The upper link of an underwater arm is a pair of plates with large windows, and hoses run between them. This part closes one plate's windows from inside, so that weed and lines can't reach the hoses; twelve are needed a year. From the shoulder axis, x toward the elbow and y toward the belly, the windows' outermost corners are (18, 24), (22, −8), (234, −24), (356, −12), (356, 6), (238, 52), (128, 84) and (106, 78). Axles of 16 mm pass at (78, −22), (289, 40) and (119, 99). On the first two, plastic sleeves of 22 mm diameter, which keep the arm's cylinders centred with 0.25 mm of play on each side, end 2 mm from the plate and rest on this part. Bush flanges of 28 mm diameter turn against the plate at x = 0 and 377, and the forearm swings 4 mm from it. A screw head on the forearm, 16 mm wide and 1.5 mm high, passes 2.5 mm from the plate; with the arm straight it stands at (329, −27.5). It carries no load but the wash of sea water and the light push of the sleeves.

The plate backs the sheet under the sleeves, so it only has to keep its shape and leave the joints free. I take 2 mm 5052, which resists sea water, fills the room behind the sleeves and leaves 2 mm to the swinging forearm. The forearm's screw head has only 0.5 mm, and overlaps the sheet's edge by about 4 mm when the arm is straight. Glue and paint together may add 0.2 mm at most, there and under the sleeves, where more than 0.25 mm on both plates would pinch the cylinders; glue that squeezes out must be wiped off.

One laser-cut piece covers all the windows. It overlaps them by at least 5 mm all round, which gives the adhesive a land on the plate and avoids screws in the narrow webs.

The end near the shoulder is tight: the sheet's edge passes about 0.5 mm from the bush's flange. At the elbow it stops at x = 361, 2 mm short of the other one.

The three axle holes are 17 mm, so the sheet never bears on an axle and can be shifted a little while the glue is wet: only toward the elbow, as 0.5 mm toward the shoulder would bring it against the turning flange. Corners are rounded by 4 mm and the outer edges broken by 0.3 mm, to protect the hoses. The sheet has no inner or outer face, so it fits either plate.

The part in CadQuery (millimetres):

```python
"""Upper panel."""

import cadquery as cq

EDGE_BREAK = 0.3  # on the outline's edges, brushed after cutting
AXLE_D = 16
PANEL_T = 2
ELBOW_ANCHOR = (78, -22)
SHOULDER_PIN = (289, 40)
BELLY_PIN = (119, 99)
UPPER_PANEL = [(16, -16), (64, -36), (264, -34), (361, -18), (361, 12), (302, 55), (120, 116), (12, 28)]
UPPER_PINS = [ELBOW_ANCHOR, SHOULDER_PIN, BELLY_PIN]


def make_upper_panel():
    return (
        cq.Workplane("XY")
        .polyline(UPPER_PANEL)
        .close()
        .extrude(PANEL_T)
        .edges("|Z")
        .fillet(4)
        .faces("|Z")
        .edges()
        .chamfer(EDGE_BREAK)
        .faces(">Z")
        .workplane(origin=(0, 0, 0))
        .pushPoints(UPPER_PINS)
        .hole(AXLE_D + 1)
    )


result = make_upper_panel()
```
